On our student ROV, each foam float rides on a PVC tube of 12 mm outside and 9 mm bore. The tube runs between two standard PVC pipe elbows whose sockets are far too big for it. Design the adapter.

Taking the elbow's centre as datum, its socket is 20.2 mm in bore and runs from a floor at 12 mm to the mouth at 28 mm. The rail lies on the same axis and its end stands at 16 mm. The float slides right up to the elbow's mouth, so nothing may stick out past it.

Someone will lift the vehicle by this rail: allow 36 N, all of it on one end. Rail and frame both flood with pool water and must drain through each other. Volume is 600 a year, and there is no budget for a mould.

Both neighbours are PVC, so a PVC bush can be solvent-cemented to each. At 600 a year without a mould, it is turned from bar.

The outside is 20 mm, the size of the pipe that the elbow expects. The length is 16 mm, which fills the socket and ends flush with its mouth. The rail enters a 12.2 mm socket, 12 mm deep, and stops on a 4 mm shoulder. That shoulder is bored 9 mm like the rail, so water passes without a step.

The lift acts across the rail, so its 36 N presses on the socket's wall with 36 / (12 × 12) = 0.25 MPa on average, and the cement only has to keep the rail from pulling out. The wall round the rail is 3.9 mm.

A 0.5 mm chamfer leads the bush into the elbow and another leads the rail into the bush. The outside and the rail's socket are cut in one chucking and so run true to each other. The parted end is faced and chamfered in a second.

The model, in CadQuery:

```python
"""Rail bush. z = 0 is the end on the elbow's socket floor, 12 mm from the elbow's centre; z runs out to the mouth."""

import cadquery as cq

PIPE_D = 20
SOCKET_DEPTH = 16
FLOAT_RAIL_D, FLOAT_RAIL_WALL = 12, 1.5
FLOAT_RAIL_BORE = FLOAT_RAIL_D - 2 * FLOAT_RAIL_WALL
BUSH_SOCKET_D, BUSH_SOCKET_L, BUSH_CHAMFER = 12.2, 12, 0.5  # ISO 727 cement socket for 12 mm tube

bush = (
    cq.Workplane("XY")
    .circle(PIPE_D / 2)
    .extrude(SOCKET_DEPTH)
    .faces("<Z")
    .edges()
    .chamfer(BUSH_CHAMFER)
    .faces(">Z")
    .workplane()
    .cboreHole(FLOAT_RAIL_BORE, BUSH_SOCKET_D, BUSH_SOCKET_L)
    .faces(">Z")
    .edges(cq.selectors.RadiusNthSelector(0))
    .chamfer(BUSH_CHAMFER)
)

result = bush
```
